Please design the pin for a lift-on cabinet door hinge. Two steel eyes share a vertical axis, each with a 5.2 mm bore and 30 mm long. The lower eye belongs to the cabinet and must hold the pin fast. The upper one belongs to the door and turns on it through 110 degrees. Keep the eyes 1.5 mm apart. Their outside diameters are 9.2 and 10.2 mm.

The door is lowered onto both its pins at once, by fitters who can hardly see them. Afterwards a DIN 6799 clip, size 3.2 and 0.6 mm thick, goes on above the upper eye so that the door can't be lifted off.

Allow 50 N for the door's weight. A person leaning on the open door brings the sideways load at the lower hinge to 400 N, at the middle of the upper eye. The panel hangs indoors in dust and splashes. Quantity: 6,000 a year.

A stepped round pin with a collar is a cold-heading job, and 6,000 a year justify the dies. The steel is C10C, zinc plated against the damp.

The lower shank is 5.28 mm over its knurl and 30 long, pressed into the 5.2 mm bore so that it can't turn. Above it an 8 mm collar, 1.5 thick, keeps the eyes apart and carries the door. The upper shank is 5 mm, which gives the door's eye 0.2 mm of play.

The top tapers to 4 mm, which helps both pins find their eyes. The clip's groove, 3.2 mm in diameter and 0.65 wide, starts 0.5 mm above the eye.

Bending is the weak point. Taken at the middle of the eye, 400 N x 15 mm on a section modulus of 12.3 mm³ gives 490 MPa, more than I would count on from this steel. The eye shifts the load toward the collar as the pin gives, but a test must show that this is enough.

The model, in build123d:

```python
"""Hinge pin."""

from build123d import *

PIN = 5
COLLAR = 1.5
EYE = 5.2
LEAF = 30
PIN_OUT, CLIP_Z, CLIP = LEAF + 3, LEAF + 0.5, (7, 3.2, 0.6)  # a DIN 6799 clip keeps the door on each pin
CUT = Mode.SUBTRACT


def pin_profile():
    knurl, seat, top = (EYE + 0.08) / 2, LEAF + COLLAR, LEAF + COLLAR + PIN_OUT  # the collar lies between the leaves
    return [(0, 0), (knurl - 0.5, 0), (knurl, 1), (knurl, LEAF), (4, LEAF), (4, seat), (PIN / 2, seat),
            (PIN / 2, top - 5), (PIN / 2 - 0.5, top - 3.5), (PIN / 2 - 0.5, top), (0, top)]


with BuildPart() as pin:
    with BuildSketch(Plane.XZ):
        Polygon(*pin_profile(), align=None)
        with Locations((CLIP[1] / 2, LEAF + COLLAR + CLIP_Z)):
            Rectangle(PIN, CLIP[2] + 0.05, align=Align.MIN, mode=CUT)
    revolve()

result = pin.part
```
